When a robot's floating skirt is touched, this part presses a microswitch and then stops the skirt. Radii are from the robot's axis, heights from the floor. The ABS skirt has an inside radius of 257 mm and reaches above 300 mm. The switch's plunger, 4 mm square, points outward with its tip at radius 240.5 and height 262; it should have about 1 mm of play and be pressed about 3 mm. A fixed round deck of radius 240, between heights 272 and 280, can then take the load. A blocked robot pushes with up to 180 N. Six are fitted to each robot, 1,200 a year, for indoor use in rooms that the robot fills with hydrogen peroxide vapour.

Two jobs at two heights: a light touch on the plunger, and a hard stop that spares it. A small plate, 20 mm wide and 10 mm high, stands at radius 241.5 in front of the plunger. Two ribs run on above it with their ends at radius 244, so they meet the deck's edge after about 4 mm.

At deck height the ribs are about 2.2 mm thick and overlap the deck by 6.7 mm. Under 180 N that is 180 / (2 × 2.2 × 6.7) = 6 MPa, little for ABS.

A curved sole, 36 mm wide and 30 mm high, follows the skirt and is bonded to it, ABS to ABS. Like the skirt, it withstands peroxide vapour as thin as rooms are disinfected with. At 1,200 a year a simple two-plate mould suits it. Every wall therefore rises in one direction with 0.6° of draft, and the inner corners at the sole have 0.8 mm radii.

The part in build123d (millimetres):

```python
"""Bump pad. The z axis is the robot's, and x points outward; z = 0 is the pad's underside, 254.7 above the floor."""

import math
from build123d import *

SIDES = (-1, 1)  # left, right
KEEP = Mode.INTERSECT
WALL = 3
BOND = 0.2
DRAFT = 0.6
BASE_R = 260
LINING_R = BASE_R - WALL - BOND
PLATE_R = 240
BUMP_PAD_R, BUMP_STROKE = 241.5, 4  # 1 of play, 3 on the plunger, then the pad's ribs meet the deck


def drafted(x0, x1, y0, y1, height, mode=Mode.ADD):
    """A block on z = 0 that narrows upward, for a mould."""
    with BuildSketch() as foot, Locations(((x0 + x1) / 2, (y0 + y1) / 2)):
        Rectangle(abs(x1 - x0), abs(y1 - y0))
    extrude(foot.sketch, height, taper=DRAFT, mode=mode)


def turned(profile, mode=Mode.ADD):
    """A solid of revolution about z from (diameter, z) corners."""
    with BuildSketch(Plane.XZ) as half:
        Polygon(*[(d / 2, z) for d, z in profile], align=None)
    revolve(half.sketch, Axis.Z, mode=mode)


def skirt_sole(half, height):
    """The curved, drafted wall by which a moulding is bonded into the skirt."""
    lean = height * math.tan(math.radians(DRAFT))
    turned([(2 * r, z) for r, z in ((LINING_R - 3.4, 0), (LINING_R, 0), (LINING_R - lean, height), (LINING_R - 3.4 + lean, height))])
    drafted(LINING_R - 20, LINING_R + 20, -half, half, height, KEEP)


def inside_corners(solid):
    def hollow(edge):
        first, *others = [face.normal_at(edge @ 0.5) for face in solid.faces() if edge in face.edges()]
        return any(first.dot(other) < 0.5 and solid.is_inside(edge @ 0.5 + (first - other) / 10) for other in others)
    return solid.edges().filter_by(hollow)


with BuildPart() as part:
    skirt_sole(18, 30)
    drafted(BUMP_PAD_R, BUMP_PAD_R + 3.4, -10, 10, 10)
    for s in SIDES:
        drafted(PLATE_R + BUMP_STROKE, LINING_R - 2, s * 4, s * 6.6, 24)
    fillet(inside_corners(part.part).filter_by_position(Axis.X, LINING_R - 5, LINING_R), 0.8)

result = part.part
```
